Behind a 3 m robot column, two braces tie its back to the carriage plate that it stands on. Design the brace; we need 80 a year.

The column's back is upright and the plate is level; measure from the corner where they meet. The column has a T-slot that runs straight up, with a loose steel bar in it that has two M8 threads 84 mm apart, so its height is up to you. The plate has M8 threads 45 and 129 mm behind the column, in line with the slot. When the carriage brakes hard, the column wants to tip forward. Its own foot screws take the main load, and each brace should add a pull of 4 kN down the column's back. It stands under a hood, dry and out of sight.

Two faces at right angles and one straight pull: a slice of stock angle is enough. I take 152.4 x 152.4 x 12.7 mm in 6061-T6, saw it 50 mm wide, drill it and anodise it.

The 152.4 mm leg takes the far hole at 129 mm with 23 mm to spare. Both legs have the same 9 mm holes at 45 and 129 mm, so the brace fits either way round.

The weak place is the root of the lower leg, 32 mm from its first screw: 4 kN x 32.3 mm = 129 Nm on 50 x 12.7² / 6 = 1,344 mm³ gives 96 MPa, about a third of yield. On the column the pull goes through friction. Two M8 at 16 kN hold 2 x 16 x 0.15 = 4.8 kN, just above the 4 kN asked.

The part in CadQuery (millimetres):

```python
"""Column angle."""

import cadquery as cq

FOOT_HOLES = 84
ANGLE_LEG, ANGLE_T, ANGLE_W, ANGLE_HOLES = 152.4, 12.7, 50, (45, 45 + FOOT_HOLES)
CLEAR = {3: 3.4, 4: 4.5, 5: 5.5, 6: 6.6, 8: 9, 10: 11}


def make_column_angle():
    """Ties the back of the column to the carriage plate"""
    points = [(0, far) for far in ANGLE_HOLES]
    return (
        cq.Workplane("YZ")
        .polyline([(0, 0), (ANGLE_LEG, 0), (ANGLE_LEG, ANGLE_T), (ANGLE_T, ANGLE_T), (ANGLE_T, ANGLE_LEG), (0, ANGLE_LEG)])
        .close()
        .extrude(ANGLE_W / 2, both=True)
        .copyWorkplane(cq.Workplane("XY", origin=(0, 0, ANGLE_T)))
        .pushPoints(points)
        .hole(CLEAR[8], ANGLE_T)
        .copyWorkplane(cq.Workplane("XZ"))
        .pushPoints(points)
        .hole(CLEAR[8], ANGLE_T)
    )


result = make_column_angle()
```
